Drives and holds the bit of a screwdriver module: 0.95 N m, 3,000 rpm, 150 N of thrust in a fault. Distances run rearward from the nose face.

- Bit: 5 mm shank, end at 18.5 mm with a 0.5 mm chamfer. Two wings, 6.7 mm across and 1.4 thick, at 7 to 11.5 mm. Its 3.8 mm neck is at 4.5 mm, where a 2 mm locking ball lies in it.
- Release sleeve: 8 mm bore, opened to 10.4 mm over its rear 4.2 mm for the spring, 12 mm outside, slides 3 mm. A ring of 0.8 mm wire (DIN 7993 A8) at 2.2 mm stops it forward; its rear end must stop at 16.2 mm, where its 10 mm spring also seats.
- Bearings, 8 mm bore: 17.7 to 22.7 mm (inner ring 10.6 mm across) and 30.7 to 37.7 mm, with a spacer between. A 0.3 mm shim and a DIN 6799 clip, size 6, follow.
- Coupling hub: 6 mm bore, 40 to 45.5 mm, with an M4 set screw.
- Everything ahead of the bearings passes through a 12.5 mm bore at assembly.
- 1,500 a year.

Wings, ball and bit all wear on this part, so it is 42CrMo4, turned from both ends, slotted, drilled, hardened, ground and blackened.

The bit's chamfered end seats in the cone that the drill leaves, so thrust goes into solid metal and not into the ball. A slot 1.5 mm wide and 12 mm long, open at the nose, takes the wings. At 0.95 N m each wing presses with about 160 N on 3.8 mm², or 43 MPa. The ball's hole lies at right angles to the slot, and its drill stops short to leave a lip that keeps the ball out of an empty socket.

An 11.6 mm collar seats the spring and stops the sleeve. Behind it a 10 mm step meets only the bearing's inner ring. The bearings press onto an 8.004 mm journal.

Behind the socket, the thinnest section in torsion is the 5.6 mm grinding undercut at the coupling's stub, at about 28 MPa before the set screw's flat is counted.

The model, in OpenSCAD:

```openscad
// Spindle.

$fn = 96;
eps = 0.01;

EDGE = 0.3;
LEAD_IN = 0.5;
PILOT_PLAY = 0.03;
UNDERCUT_W = 1;
UNDERCUT = 0.2;
BEARING = [8, 16, 5, 10.6];  // 688ZZ
THRUST_BEARING = [8, 22, 7, 12.5];  // 608ZZ takes all the thrust: C0 1,370 N, so 340 N for good and over 1,000 N in a knock
JOURNAL_D = BEARING[0];
BEARING_W = BEARING[2];
THRUST_BEARING_W = THRUST_BEARING[2];
JOURNAL_GRIP = 0.004;  // the middle of k5
SPACER_L = 8;
SHIM_T = 0.3;
CLIP_GROOVE_D = 6;
CLIP_T = 0.7;
CLIP_PLAY = 0.05;
CLIP_LAND = 1.25;
BIT_D = 5;
BIT_PLAY = 0.03;
NOSE_OUT = 25;
CHUCK_D = 7.95;
CHUCK_L = 16.2;
SOCKET_DEPTH = 18.5;
GRIND_STOCK = 0.2;
HSS_POINT = 118;
COLLAR_D = 11.6;
COLLAR_T = 1;
STEP_D = 10;
STEP_T = 0.5;
STUB_D = 6;
FLAT_DEPTH = 0.5;
SLOT_W = 1.5;
SLOT_L = 12;
RING_GROOVE_D = 7.2;
RING_GROOVE_R = 0.5;
RING_AT = 2.2;
BALL_HOLE = 2.05;
BALL_AT = 4.5;
BALL_DRILL_TIP = 1.8;  // the drill's point leaves a lip that keeps the ball out of an empty socket; 0.1 deeper or shallower still works
HUB_L = 5.5;

function point_length(d, angle = HSS_POINT) = d / 2 / tan(angle / 2);

Z_SPINDLE = -NOSE_OUT;
Z_BEARING = Z_SPINDLE + CHUCK_L + COLLAR_T + STEP_T;
Z_SPACER = Z_BEARING + BEARING_W;
Z_THRUST_BEARING = Z_SPACER + SPACER_L;
Z_SHIM = Z_THRUST_BEARING + THRUST_BEARING_W;
Z_HUB = Z_SHIM + SHIM_T + CLIP_T + CLIP_PLAY + CLIP_LAND;
SPINDLE_L = Z_HUB + HUB_L - Z_SPINDLE;
SOCKET_BORED = SOCKET_DEPTH - point_length(2 * LEAD_IN + BIT_PLAY - GRIND_STOCK);  // the bit's chamfered end seats in the drill's cone

journal = Z_BEARING - Z_SPINDLE;
stub = Z_HUB - Z_SPINDLE;
clip_groove = Z_SHIM + SHIM_T - Z_SPINDLE;

// A blind hole that runs down from z = 0 and ends in the drill's point.
module drilled(d, depth, angle = HSS_POINT) {
    rotate_extrude()
        polygon([
            [0, eps],
            [d / 2, eps],
            [d / 2, -depth],
            [0, -depth - point_length(d, angle)]
        ]);
}

// The spindle's half section, from its (radius, z) corners.
module half_section() {
    journal_r = (JOURNAL_D + JOURNAL_GRIP) / 2;  // the journal takes a 688 and a 608 bearing
    stub_r = (STUB_D - PILOT_PLAY) / 2;
    undercut_r = JOURNAL_D / 2 - UNDERCUT;  // run-outs for the grinding wheel
    stub_undercut_r = STUB_D / 2 - UNDERCUT;
    drill_d = BIT_D - GRIND_STOCK;

    difference() {
        polygon([
            // chuck
            [BIT_D / 2 + EDGE, 0],
            [CHUCK_D / 2 - EDGE, 0],
            [CHUCK_D / 2, EDGE],
            [CHUCK_D / 2, CHUCK_L - UNDERCUT_W],
            [undercut_r, CHUCK_L - UNDERCUT_W],
            [undercut_r, CHUCK_L],
            // collar and step
            [COLLAR_D / 2, CHUCK_L],
            [COLLAR_D / 2, CHUCK_L + COLLAR_T],
            [STEP_D / 2, CHUCK_L + COLLAR_T],
            [STEP_D / 2, journal],
            // journal, with the clip's groove
            [undercut_r, journal],
            [undercut_r, journal + UNDERCUT_W],
            [journal_r, journal + UNDERCUT_W],
            [journal_r, clip_groove],
            [CLIP_GROOVE_D / 2, clip_groove],
            [CLIP_GROOVE_D / 2, clip_groove + CLIP_T + CLIP_PLAY],
            [journal_r, clip_groove + CLIP_T + CLIP_PLAY],
            [journal_r, stub - EDGE],
            [journal_r - EDGE, stub],
            // stub
            [stub_undercut_r, stub],
            [stub_undercut_r, stub + UNDERCUT_W],
            [stub_r, stub + UNDERCUT_W],
            [stub_r, SPINDLE_L - EDGE],
            [stub_r - EDGE, SPINDLE_L],
            [0, SPINDLE_L],
            // socket: H7 for the 5 mm wing-shank bit
            [0, SOCKET_BORED + point_length(drill_d)],
            [drill_d / 2, SOCKET_BORED],
            [BIT_D / 2, SOCKET_BORED],
            [BIT_D / 2, EDGE]
        ]);
        translate([RING_GROOVE_D / 2 + RING_GROOVE_R, RING_AT])
            circle(RING_GROOVE_R);
    }
}

module spindle() {
    difference() {
        rotate_extrude()
            half_section();

        // drives the bit's wings
        translate([-SLOT_W / 2, -COLLAR_D / 2, -eps])
            cube([SLOT_W, COLLAR_D, SLOT_L + eps]);

        translate([CHUCK_D / 2, 0, BALL_AT])
            rotate([0, 90, 0])
                drilled(BALL_HOLE, CHUCK_D / 2 - BALL_DRILL_TIP - point_length(BALL_HOLE));

        // for the coupling's set screw
        translate([STUB_D / 2 - FLAT_DEPTH, -STUB_D / 2, stub + LEAD_IN])
            cube([STUB_D, STUB_D, HUB_L]);
    }
}

spindle();
```
